Two short masts on a survey boat each carry an antenna plate behind an upright metal frame. Each mast stands on a pair of legs, and this is the leg on the port side. Sizes are from the mast's centre plane, the frame's aft face and the deck.

- Frame: M6 hole 10 mm to port, 181 mm high. The frame's top edge is 201 mm high.
- Antenna plate: underside 310 mm high, M6 hole 48 mm to port and 104 mm aft.
- On one mast a beacon body 50 mm across hangs in the centre plane, 104 mm aft, and reaches 27 mm below the plate. Its lead runs down between the legs.
- The other leg fills the starboard side of the centre plane.
- Load: up to 131 N down at the plate's screw, when 100 N rests on an antenna 78 mm to port.
- Outdoors, salt spray.
- Quantity: 40 a year.

The leg must reach 104 mm back and 129 mm up between two faces at right angles. One laser-cut blank of 4 mm 5052-H32 with two bends does it, without welding. It is powder coated.

The web stands upright, 27 mm from the centre plane, which clears the beacon body by 2 mm. In that plane it is about 44 mm deep, so the load barely bends it. It has two slanted slots.

The foot turns inward against the frame, 38 mm high, and stops 0.5 mm short of the centre plane so that it never meets the other leg. The head turns outward under the plate, where its screw is clear of the beacon.

The 131 N load acts 104 mm out, a moment of 13.6 N m. Over the 19 mm from the foot's screw to its lower edge that is 717 N in the screw, and the twist gives about 70 MPa of shear in the foot.

The part in OpenSCAD (millimetres):

```openscad
// Port mast leg.
// x runs aft from the frame's aft face, y up from the deck, z to port from the web's inner face, which lies 27 mm from the mast's centre plane.

$fn = 96;
eps = 0.01;

CLEAR_M6 = 6.6;  // clearance hole
MEDIUM = 4;
BEND_R = 5;
MAST_GAP = 54;
MAST_TOP = 310;
MAST_FOOT_H = 181;
MAST_FOOT = 38;
MAST_BOLT_X = 10;
MAST_HEAD_A = 104;
MAST_HEAD = [48, 25];
MAST_PLATE_BOLT = 48;
MAST_SLOTS = [[53, 219], [82, 262]];
MAST_SLOT = [34, 12];
MAST_RAKE = 56;

LEG_BEND = MEDIUM + BEND_R;

function unit(v) = v / norm(v);

// The arc of radius r that rounds corner p between its neighbours a and b.
function corner(a, p, b, r) =
    let (
        u = unit(a - p),
        v = unit(b - p),
        half = acos(u * v) / 2,
        c = p + unit(u + v) * r / sin(half),
        start = p + u * r / tan(half) - c,
        from = atan2(start[1], start[0]),
        turn = sign(cross(v, u)) * (180 - 2 * half),
        n = ceil($fn * abs(turn) / 360)
    )
    [for (i = [0:n]) c + r * [cos(from + turn * i / n), sin(from + turn * i / n)]];

// A face through points [x, y] or [x, y, corner radius].
module rounded(points) {
    n = len(points);
    xy = [for (p = points) [p[0], p[1]]];
    polygon([
        for (i = [0:n - 1])
            each len(points[i]) == 3
                ? corner(xy[(i + n - 1) % n], xy[i], xy[(i + 1) % n], points[i][2])
                : [xy[i]]
    ]);
}

// A bend that starts at the x axis and turns up from y to z, and the flange behind it.
module fold(width, reach, hole) {
    translate([0, 0, LEG_BEND])
        rotate([90, 0, 90])
            linear_extrude(width, center = true)
                polygon(concat(
                    [[-eps, -LEG_BEND]],
                    [for (i = [0:24]) LEG_BEND * [cos(-90 + i * 3.75), sin(-90 + i * 3.75)]],
                    [[LEG_BEND, eps], [BEND_R, eps]],
                    [for (i = [0:24]) BEND_R * [cos(-i * 3.75), sin(-i * 3.75)]],
                    [[-eps, -BEND_R]]
                ));

    translate([0, LEG_BEND, LEG_BEND])
        rotate([90, 0, 0])
            linear_extrude(MEDIUM)
                difference() {
                    rounded([[width / 2, 0], [width / 2, reach, 3], [-width / 2, reach, 3], [-width / 2, 0]]);
                    translate([0, hole]) circle(d = CLEAR_M6);
                }
}

module slot(length, width) {
    hull()
        for (x = [-1, 1])
            translate([x * (length - width) / 2, 0]) circle(d = width);
}

module mast_leg_blank() {
    low = MAST_FOOT_H - MAST_FOOT / 2;
    high = MAST_FOOT_H + MAST_FOOT / 2;
    head = MAST_TOP - LEG_BEND;
    fore = MAST_HEAD_A - MAST_HEAD[0] / 2;
    aft = MAST_HEAD_A + MAST_HEAD[0] / 2;
    difference() {
        rounded([
            [LEG_BEND, low], [42, low, 10], [aft, head - 12, 10], [aft, head],
            [fore, head], [fore, head - 6, 4], [LEG_BEND + 6, high, 4], [LEG_BEND, high]
        ]);
        for (p = MAST_SLOTS)
            translate(p) rotate(MAST_RAKE) slot(MAST_SLOT[0], MAST_SLOT[1]);
    }
}

// The head turns outward under the plate, the foot inward against the frame.
module mast_leg_folds() {
    inner = MAST_GAP / 2 - BEND_R;

    translate([MAST_HEAD_A, MAST_TOP - LEG_BEND, 0])
        fold(MAST_HEAD[0], MAST_HEAD[1], MAST_PLATE_BOLT - MAST_GAP / 2 - LEG_BEND);

    translate([LEG_BEND, MAST_FOOT_H, MEDIUM])
        rotate([0, 0, 90])
            mirror([0, 0, 1])
                fold(MAST_FOOT, inner - 0.5, inner - MAST_BOLT_X);
}

union() {
    linear_extrude(MEDIUM) mast_leg_blank();
    mast_leg_folds();
}
```
